A thin encoder cable loops beside a robot's wrist, right under a running belt and round a turning shaft. It must touch neither while the wrist swings by ±123°.

Datum is the shaft's axis on the flat wall below, x pointing to the tool, heights from the wall. The shaft is 30 mm in diameter. A journal round it, which turns with the wrist, ends at 10 mm height; the heads of its six M5 screws stand on it up to 15 mm, on a 68 mm circle. The cable, 4 mm thick, comes up through the wall at (−220, 78), runs with its middle at 18.5 mm and goes down into the journal 34 mm from the axis. The belt's pulley starts at 24 mm. M4 threads are in the wall at (61, 0) and (−170, ±48).

The room is closed and dry, with some belt dust. There is no load beyond the cable's own spring. Make it for 40 robots a year.

Between the cable's top at 20.5 mm and the pulley at 24 mm there are only 3.5 mm. A 2 mm plate from 21 to 23 mm height fits, with 0.5 mm to the cable and 1 mm to the pulley.

The plate is a rounded wedge, 130 mm wide at the shaft and 124 mm at the far end, so that it covers the loop where that crosses under the belt. Three 10 mm legs stand on the wall at the threads, and M4 screws pass down through them.

A collar hangs from the plate round the shaft. Its 36 mm bore leaves 3 mm to the turning steel, and the cable wraps round its 54 mm outside. It ends at 11 mm height, 1 mm above the journal, and stands 2.75 mm inside the heads of the journal's screws.

Plate, legs and collar are one piece, milled from aluminium 6061-T6. That needs no mould, which suits 40 a year, and the piece weighs about 0.2 kg. The rim of the plate's underside and the outer rim of the collar's end are rounded by 0.5 mm, so that they don't cut into the cable. The front leg stands 1 mm out of the plate's rim, so that the rounding ends cleanly against it.

A print in PA12 would be smooth to the cable, but too limp for the 1 mm to the pulley. The legs stand 231 mm apart along x, and PA12 has a modulus of about 1,700 MPa: one newton at the shaft lifts a 130 × 2 mm strip of it by about 1 mm, or by 0.5 mm with the collar to stiffen it. Two newtons, which the bent cable can well give, close the gap, and so large a flat print also warps. At 69,000 MPa the aluminium gives less than 0.03 mm a newton, so two newtons take less than 0.06 mm of the gap.

The model, in build123d:

```python
"""Cable guard, milled from aluminium 6061-T6. Keeps the loop of encoder 6's cable off the belts, and its collar keeps it off the hollow shaft."""

import math
from typing import NamedTuple
from build123d import *

CLEARANCE = {4: 4.5, 5: 5.5, 6: 6.6, 8: 9, 10: 11, 12: 13.5, 16: 17.5}
SUNK_HEAD = 2.24  # ISO 10642 head, in diameters


class Bolts(NamedTuple):
    """A screwed joint: thread, screw length, thickness under the heads, places on the joint face."""
    d: int
    length: int
    grip: float
    points: tuple
    standard: str = "ISO4762"


class Holes(NamedTuple):
    """Holes into a face: "drill", "ream", "tap", "counterbore" or "sink" (countersunk for a screw of size thread)."""
    face: Plane
    points: tuple
    d: float
    depth: float
    kind: str = "drill"
    pitch: float = 0
    thread: int = 0
    edge: float = 0  # off a mouth that stays open

    @property
    def mouth(self):
        return self.thread * SUNK_HEAD if self.kind == "sink" else self.d + 2 * self.edge


class Round(float):
    """The radius that rounds a square corner of a section."""


def polar(r, angle, x=0, y=0):
    return x + r * math.cos(math.radians(angle)), y + r * math.sin(math.radians(angle))


def mirrored(*points):
    """The points, and their images across the x axis."""
    return (*points, *((x, -y) for x, y in reversed(points) if y))


def disc(r, x=0, y=0):
    return ((x, y, r),)


def arcs(circles):
    """For each circle, counter-clockwise: its centre, radius and the angles between which a taut band lies on it."""
    leaves = [math.degrees(math.atan2(b[1] - a[1], b[0] - a[0]) - math.acos((a[2] - b[2]) / math.dist(a[:2], b[:2])))
              for a, b in zip(circles, circles[1:] + circles[:1])]
    return [(*c, leaves[k - 1], leaves[k - 1] + (leaves[k] - leaves[k - 1]) % 360) for k, c in enumerate(circles)]


def outline(circles):
    """Arcs and tangents round the circles."""
    if len(circles) == 1:
        x, y, r = circles[0]
        return Wire.make_circle(r, Plane((x, y, 0)))
    bows = [[polar(r, a, x, y) for a in (start, (start + end) / 2, end)] for x, y, r, start, end in arcs(circles)]
    return Wire([edge for bow, after in zip(bows, bows[1:] + bows[:1]) for edge in (Edge.make_three_point_arc(*bow), Edge.make_line(bow[2], after[0]))])


def prism(face, circles, low, high):
    return Solid.extrude(face.offset(low) * Face(outline(circles)), face.z_dir * (high - low))


def section(profile):
    """Half the section of a round piece, from (radius, z) corners; a third number chamfers or rounds the corner."""
    face = Face(Wire.make_polygon(corners([corner[:2] if isinstance(corner[-1], Round) else corner for corner in profile])))
    for r, z, size in (corner for corner in profile if isinstance(corner[-1], Round)):
        face = face.fillet_2d(size, face.vertices().sort_by_distance((r, z))[:1])
    return Plane.XZ * face


def corners(profile):
    points = []
    for before, (r, z, *size), after in zip(profile[-1:] + profile[:-1], profile, profile[1:] + profile[:1]):
        for other in (before, after) if size else ():
            part = size[0] / math.dist((r, z), other[:2])
            points.append((r + (other[0] - r) * part, z + (other[1] - z) * part))
        points += [] if size else [(r, z)]
    return points


def cleared(face, bolts, grip=None):
    """The clearance holes in the piece that lies on the joint face."""
    grip = grip or bolts.grip
    return Holes(face.offset(grip), bolts.points, CLEARANCE[bolts.d], grip + 1, "sink" if bolts.standard == "ISO10642" else "drill", thread=bolts.d)


def drill(*groups):
    """Cuts the holes from the piece that is being built."""
    tools = []
    for holes in groups:
        r, mouth = holes.d / 2, holes.mouth / 2
        top = [(r, r - mouth), (mouth, 0), (0, 0)] if mouth > r else [(r, 0), (0, 0)]
        tool = Solid.revolve(section([(0, -holes.depth), (r, -holes.depth), *top]), 360, Axis.Z)
        tools += [holes.face.location * Pos(*point) * tool for point in holes.points]
    add(tools, mode=Mode.SUBTRACT)


CABLE_GUARD_BOLTS = Bolts(4, 30, 23, mirrored((61, 0), (-170, 48)))
ON_SEAT = Plane.XY

top, plate, collar, rounding = CABLE_GUARD_BOLTS.grip, 2, (18, 27, 10), 0.5
with BuildPart() as guard:
    add(prism(ON_SEAT, ((0, 0, 65), (-165, 50, 12), (-165, -50, 12)), top - plate, top))
    fillet(guard.edges().group_by(Axis.Z)[0], rounding)  # the plate's rim toward the cable
    add(prism(ON_SEAT, disc(collar[1]), top - plate - collar[2], top))
    fillet(guard.edges().group_by(Axis.Z)[0], rounding)  # and the collar's
    add([prism(ON_SEAT, disc(5, *point), 0, top) for point in CABLE_GUARD_BOLTS.points])
    drill(Holes(ON_SEAT.offset(top), ((0, 0),), 2 * collar[0], top), cleared(ON_SEAT, CABLE_GUARD_BOLTS))

result = guard.part
```
